A holding brake needs a moving plate that springs press against a friction disc and a magnet pulls back by 0.2 mm. The magnet's poles face it from 7 to 11 mm and from 16.5 to 22.5 mm radius, and pass about 0.27 mWb. Six springs of 23 N bear on it at 19.5 mm radius, every 60 degrees from 0, and the disc on its other side is 33 mm across. Three fixed posts, 5 mm in diameter, stand at 19.5 mm radius at 30, 150 and 270 degrees and must take its 0.7 N m. A 12.5 mm shaft turns through it, and leads pass overhead, 21 mm from the axis. Up to 4 mm of thickness is free, and 10,000 are needed a year.

Flux decides the thickness. It crosses the plate outward at 11 mm radius, where 2.8 mm gives 2π × 11 × 2.8 = 194 mm² and 1.4 T. A 2 mm plate would reach nearly 2 T and saturate.

Low-carbon DC01 is a good magnetic steel and blanks cleanly. At this volume I punch the outline in one die, then grind both faces, because flatness and thickness set the air gap.

The plate is 45 mm across to cover the outer pole, with a 14 mm bore that clears the shaft by 0.75 mm all round. Three open notches, 5.2 mm wide, slide on the posts with 0.1 mm each side and carry the torque. They end 16.9 mm from the axis, just outside the disc, so the friction face stays whole. Their mouths are rounded to 1.5 mm. A flat 20.8 mm above the axis keeps the plate below the leads.

CAD program (OpenSCAD, mm):

```openscad
// Armature. It slides on the three spacers, which take its torque.

$fn = 192;

BRAKE_D = 45;
BRAKE_BORE = 14;
BRAKE_FLAT = 20.8;
ARMATURE_T = 2.8;
SPACER_D = 5;
BRAKE_SCREW_R = 19.5;
BRAKE_SCREW_ANGLES = [30, 150, 270];

bore = BRAKE_BORE;
notch = SPACER_D + 0.2;
thickness = ARMATURE_T;
corner_r = round(thickness) / 2;

module notches() {
    for (angle = BRAKE_SCREW_ANGLES)
        rotate(angle)
            hull()
                for (r = [BRAKE_SCREW_R, BRAKE_D - BRAKE_SCREW_R])
                    translate([r, 0])
                        circle(d = notch);
}

module outline() {
    difference() {
        // Round the corners where the notches open
        offset(r = corner_r)
            offset(delta = -corner_r)
                difference() {
                    circle(d = BRAKE_D);
                    notches();
                }
        translate([-BRAKE_D / 2, BRAKE_FLAT])
            square(BRAKE_D);
        circle(d = bore);
    }
}

linear_extrude(height = thickness)
    outline();
```
